A table-top wafer reader lifts wafers with a crank. This shaft carries the crank's torque from a belt pulley, through a carriage, to a crank disc on the other side. Lengths run from the pulley's outer face.

- Pulley: bore 6 mm, from 0 to 10 mm, with an M3 set screw at 4.5 mm.
- Two 686 bearings (6 x 13 x 5 mm): at 10 to 15 mm and 19 to 24 mm, a push fit on the shaft. One goes on from each end.
- Crank disc: bore 6 mm, from 24 to 38 mm, with an M4 set screw at 33 mm. Both screws come from the same side.
- Pulley hub and disc boss rest against the bearings' inner rings.
- A fixed wall passes 4 mm beyond the pulley's face.
- Motion: 110° to and fro, at 180°/s.
- Torque: 0.15 N·m from the drive; a brake acting through the pulley can hold 0.3 N·m.
- Clean room, wiped with isopropanol. 40 a year.

Pulley, bearings and disc all have 6 mm bores, so the shaft can be one plain cylinder, 6 mm across and 38 mm long. It needs no shoulder: pulley hub and disc boss close on the inner rings from outside and keep it in place. Without a step it can be ground centreless, which gives both bearings the same true seat.

I turn the ends from 303 stainless bar. It cuts easily, and it needs no coating that could wear off in a clean room.

Each end has a flat 8 mm long and 0.5 mm deep, both on the same side, where the set screws bear. On a round shaft the screws would hold by friction alone, and their marks would jam the bores when the parts are pulled off. The flats stop 2 mm and 6 mm short of the bearings, which therefore sit on the full diameter.

Strength is no issue. Even a 5.5 mm round, which fits inside the flatted section, sees 16 x 300 N·mm / (π x 5.5³) = 9 MPa at the brake's torque.

The model, in FreeCAD:

```python
"""Crank shaft."""

import FreeCAD as App
import Part
from FreeCAD import Vector

SHAFT_FLAT = 0.5
SHAFT_FLAT_L = 8
CRANK_Z = (112, 122)
CRANK_SHAFT_D = 6
PULLEY_Z = 84
CRANK_FLAT = CRANK_SHAFT_D / 2 - SHAFT_FLAT
broken = 0.3

long = CRANK_Z[1] - PULLEY_Z
part = Part.makeCylinder(CRANK_SHAFT_D / 2, long)
part = part.makeChamfer(broken, [e for e in part.Edges if isinstance(e.Curve, Part.Circle)])
for z in (0, long - SHAFT_FLAT_L):
    part = part.cut(Part.makeBox(CRANK_SHAFT_D, CRANK_SHAFT_D - CRANK_FLAT, SHAFT_FLAT_L, Vector(-CRANK_SHAFT_D / 2, CRANK_FLAT, z)))

result = part
Part.show(result)
```
